A floor robot's battery is changed from below, through an opening that this part closes flush. Take the opening's rear left corner, seen from above, as zero, X along the rear edge and Y toward the front: it measures 90 by 56 mm, with the far front corner cut from (90, 45) to (79, 56) and all corners rounded to 3 mm. The floor round it is 2.2 mm thick. Round (112, 71) the underside is hollowed by a side brush's dish, a cone 84 mm across at the underside and 40 mm across 12 mm higher up. It takes in the opening's cut corner, where it is up to 4.4 mm deep, and the part must follow it. Above the floor, behind the rear edge, are two pockets 11 mm wide and 4 mm deep, at X 25 and 65. Two bosses with pilots for 2.2 mm screws face down at (23.5, 52) and (74.5, 52), 7.5 mm above the robot's underside. The pack, 70 by 37 mm and 0.21 kg, its long edges rounded to 9.25 mm, is centred at (48, 26.7), and its bottom must rest 3.5 mm above the underside. The user opens it perhaps once in the robot's life; 50,000 are needed a year.

The plate continues the robot's skin, so it is moulded in ABS, 2.2 mm thick, with a 0.25 mm gap all round.

Four screws would be slow to undo. Two tongues, 10 mm wide and 1.5 mm thick, reach 2.5 mm over the floor at the rear edge, so only the front needs screws. The hatch is hooked in at a tilt and swung shut.

The screw seats lie 7.5 mm up, well above the plate, so each screw gets a hollow boss of 6.9 mm. Its head sinks inside, out of the way of the floor, and bears on 1.6 mm of plastic.

Three ribs, 1.4 mm thick, stand 1.3 mm above the plate and carry the pack at the height asked. They run from front to rear under its 37 mm width and stiffen the plate where the weight lies.

The part in build123d (millimetres):

```python
"""Battery hatch.

Here x points to the robot's left, its nose to -y, and z is the height above the ground, with the underside at 10.
The brief's zero lies at (15, -22, 10); its X runs toward -x and its Y toward -y.
"""

import math
from functools import cache
from build123d import *

SIDES = (1, -1)
DRAFT = 0.6
FULL_DRAFT = 1.2
WALL = 2.2
SEAM = 0.25
CLEAR = 2.5
SINK = 4.7
BODY_R, BELLY_R, NOSE_R, FLANK_X, WAIST_Y = 164.5, 148, 152, 141.5, 12
BELLY = 10
CHINE = 22
DECK = 27
RAMP_Y, RAMP_SLOPE = -90, 0.2
HATCH = [(15, -22), (-75, -22), (-75, -67), (-64, -78), (15, -78)]
HATCH_SCREWS, HATCH_SEAT, HATCH_TONGUES = [(-8.5, -74), (-59.5, -74)], 17.5, (-50, -10)
PACK_BAY = (-69, 9, -68, -29.5)
PACK_AT = (-33, -48.7, 13.5)
BRUSH_AT, DISH_R, DISH_FLAT, DISH_Z = (97, -93), 42, 20, 22


def sin(a):
    return math.sin(math.radians(a))


def tan(a):
    return math.tan(math.radians(a))


def ramp(y):
    return BELLY + RAMP_SLOPE * (RAMP_Y - y)


def poly(points, r=0):
    """A polygon, its corners rounded by r."""
    if not r:
        return Face(Wire.make_polygon(points))
    edges, ends = [], []
    for a, b, c in zip(points[-1:] + points[:-1], points, points[1:] + points[:1]):
        a, b, c = Vector(*a), Vector(*b), Vector(*c)
        u, v = (a - b).normalized(), (c - b).normalized()
        half = u.get_angle(v) / 2
        reach = r / tan(half)
        ends.append((b + u * reach, b + (u + v).normalized() * (r / sin(half) - r), b + v * reach))
    for (a, mid, b), (c, _, _) in zip(ends, ends[1:] + ends[:1]):
        edges += [Edge.make_three_point_arc(a, mid, b), *([Edge.make_line(b, c)] if (b - c).length > 1e-6 else [])]
    return Face(Wire(edges))


def grown(points, by):
    """The corners of an anticlockwise polygon whose sides have moved outward."""
    moved = []
    for a, b, c in zip(points[-1:] + points[:-1], points, points[1:] + points[:1]):
        u, v = ((Vector(*q) - Vector(*p)).normalized().cross(Vector(0, 0, 1)) for p, q in ((a, b), (b, c)))
        moved.append(tuple(Vector(*b) + (u + v) * (by / (1 + u.dot(v))))[:2])
    return moved


def rect(x0, x1, y0, y1, r=0):
    return poly([(x0, y0), (x1, y0), (x1, y1), (x0, y1)], r)


def disc(x, y, d):
    return Face(Wire.make_circle(d / 2, Plane((x, y, 0))))


def common(a, b):
    return (a & b).faces()[0]


def prism(outline, z0, z1, lean=DRAFT):
    """An outline raised from z0 to z1, where it is smaller by the draft."""
    solid = Solid.extrude(outline.moved(Pos(0, 0, z0)), (0, 0, z1 - z0))
    sides = [f for f in solid.faces() if abs(f.normal_at().Z) < 0.5]
    return solid.draft(sides, Plane((0, 0, z0), z_dir=(0, 0, z1 - z0)), lean) if lean else solid


def slab(outline, z0, z1):
    return prism(outline, z0, z1, 0)


def rib(x0, x1, y0, y1, z0, z1):
    return prism(rect(x0, x1, y0, y1), z0, z1)


def post(x, y, d, z0, z1, lean=DRAFT):
    return prism(disc(x, y, d), z0, z1, lean)


def pin(x, y, d, z0, z1):
    return slab(disc(x, y, d), z0, z1)


def across(outline, x0, x1, lean=0):
    """An outline in y and z, drawn along x."""
    return prism(outline, x0, x1, lean).moved(Plane.YZ.location)


def turned(profile, start=0, end=360):
    """A profile of (r, z) turned about z, between two bearings from the nose."""
    face = profile if isinstance(profile, Face) else poly(profile)
    return Solid.revolve(face.moved(Plane.XZ.location), end - start, Axis.Z).moved(Rot(0, 0, start - 90))


def handed(solid, side):
    return solid if side > 0 else solid.mirror(Plane.YZ)


def both(*solids):
    return [handed(solid, s) for solid in solids for s in SIDES]


def join(*solids):
    add(list(solids))


def cut(*solids):
    add(list(solids), mode=Mode.SUBTRACT)


def keep(solid):
    add(solid, mode=Mode.INTERSECT)


def dish(t):
    shift = t / 4
    slope = (DISH_R - DISH_FLAT) / (DISH_Z - BELLY)
    return turned([(0, t), (DISH_R + shift + BELLY * slope, t), (DISH_FLAT + shift, DISH_Z + t), (0, DISH_Z + t)]).moved(Pos(*BRUSH_AT))


@cache
def tub(t):
    top = DECK + bool(t)
    with BuildPart() as skin:
        join(turned([(0, BELLY + t), (BELLY_R - t / 3, BELLY + t), (BODY_R - 0.1 - t, CHINE + t / 2), (BODY_R - t, top), (0, top)], 45, 315))
        keep(prism(rect(-200, 200, WAIST_Y + t, 200), top, 0))
        join(prism(common(disc(0, 0, 2 * (NOSE_R - t)), rect(t - FLANK_X, FLANK_X - t, -200, WAIST_Y + 5)), top, BELLY + t))
        cut(across(poly([(-60, ramp(-60) + t), (-170, ramp(-170) + t), (-170, 0), (-60, 0)]), -200, 200))
        cut(*both(dish(t)))
    return skin.part


@cache
def skin():
    return tub(0) - tub(WALL)


def cover_plan(points, by):
    return poly(grown(points, by), 3 + by)


def flush_cover(points, seat, screws):
    """A plate of the skin that fills a recess, with a sunk boss for each screw."""
    with BuildPart() as cover:
        join(skin() & prism(cover_plan(points, -SEAM), BELLY - 1, seat), *(post(x, y, 6.9, BELLY - 1, seat) & tub(WALL / 2) for x, y in screws))
        cut(*(post(x, y, SINK - 0.1, seat - 1.6, BELLY - 1, -FULL_DRAFT) for x, y in screws))
        cut(*(pin(x, y, CLEAR, seat - 2, seat) for x, y in screws))
    return cover.part


rear, floor = HATCH[0][1], BELLY + WALL
with BuildPart() as hatch:
    join(flush_cover(HATCH, HATCH_SEAT, HATCH_SCREWS))
    # two tongues hook over the floor, and ribs carry the pack
    join(*(across(poly([(rear - 3, floor - 1), (rear - 0.35, floor - 1), (rear - 0.35, floor + 0.2), (rear + 2.5, floor + 0.2), (rear + 2.5, floor + 1.7), (rear - 3, floor + 1.7)]), x - 5, x + 5) for x in HATCH_TONGUES))
    join(*(rib(x - 0.7, x + 0.7, PACK_BAY[2] + 3, PACK_BAY[3] - 3, floor - 1, PACK_AT[2]) for x in (-55, -33, -11)))

result = hatch.part
```
